- A welding head's wire guide hangs from this part, and the welder sets its height and direction with it.
- Measured upward from its lower end in the middle setting:
  - 0 to 18 mm: sits in the Ø20 blind bore of a swivel, held by one M4 set screw.
  - 111 to 131 mm: passes through the Ø20 bore of a slit clamp on the head.
- The guide must be able to move at least 80 mm up or down from there, and turn freely when the clamp is open.
- Side load: 20 N at the lower end while wire is fed. That end shouldn't give by more than 0.2 mm in any setting.
- Spatter and heat from the weld nearby.
- Quantity: 400 a year.

Height and direction are set with one clamp, so the part is round and plain over its length. It is 224 mm long. That leaves 93 mm above the clamp, and there are 93 mm between swivel and clamp, so the guide travels that far either way.

I take drawn 6061 tube, Ø20 with a Ø12 bore. A solid rod would be heavier and hardly stiffer. In the lowest setting 20 N bends the lower end, 204 mm below the clamp, by 20 × 204³ / (3 × 69,000 × 6,740) = 0.12 mm.

The outside is held at Ø19.94, so that it slides in both bores before they are tightened. The lathe faces the ends and gives them 0.5 mm chamfers, which help the rod into the clamp and the swivel. A shallow groove, 0.9 mm wide, runs round it 34 mm above the lower end.

The model, in OpenSCAD:

```openscad
// Guide rod.

$fn = 96;

LEAD = 0.5;  // lead-in chamfer of seats and spigots
PLAY = 0.03;
ROD_D = 20;
ROD_WALL = 4;
ROD_Z = [-262, -38];
ROD_GROOVE = [0.4, 0.9];  // depth and width
ROD_GROOVE_AT = 34;  // from its lower end
eps = 0.01;

// A ring's half section, with all four corners chamfered by edge.
module ring_section(inner, outer, low, high, edge) {
    polygon([
        [inner + edge, low],
        [outer - edge, low],
        [outer, low + edge],
        [outer, high - edge],
        [outer - edge, high],
        [inner + edge, high],
        [inner, high - edge],
        [inner, low + edge]
    ]);
}

module rod_groove() {
    translate([ROD_D / 2 - ROD_GROOVE[0], ROD_GROOVE_AT])
        square([ROD_GROOVE[0] + eps, ROD_GROOVE[1]]);
}

module rod() {
    rotate_extrude()
        difference() {
            ring_section(ROD_D / 2 - ROD_WALL, ROD_D / 2 - PLAY, 0, ROD_Z[1] - ROD_Z[0], LEAD);
            rod_groove();
        }
}

rod();
```
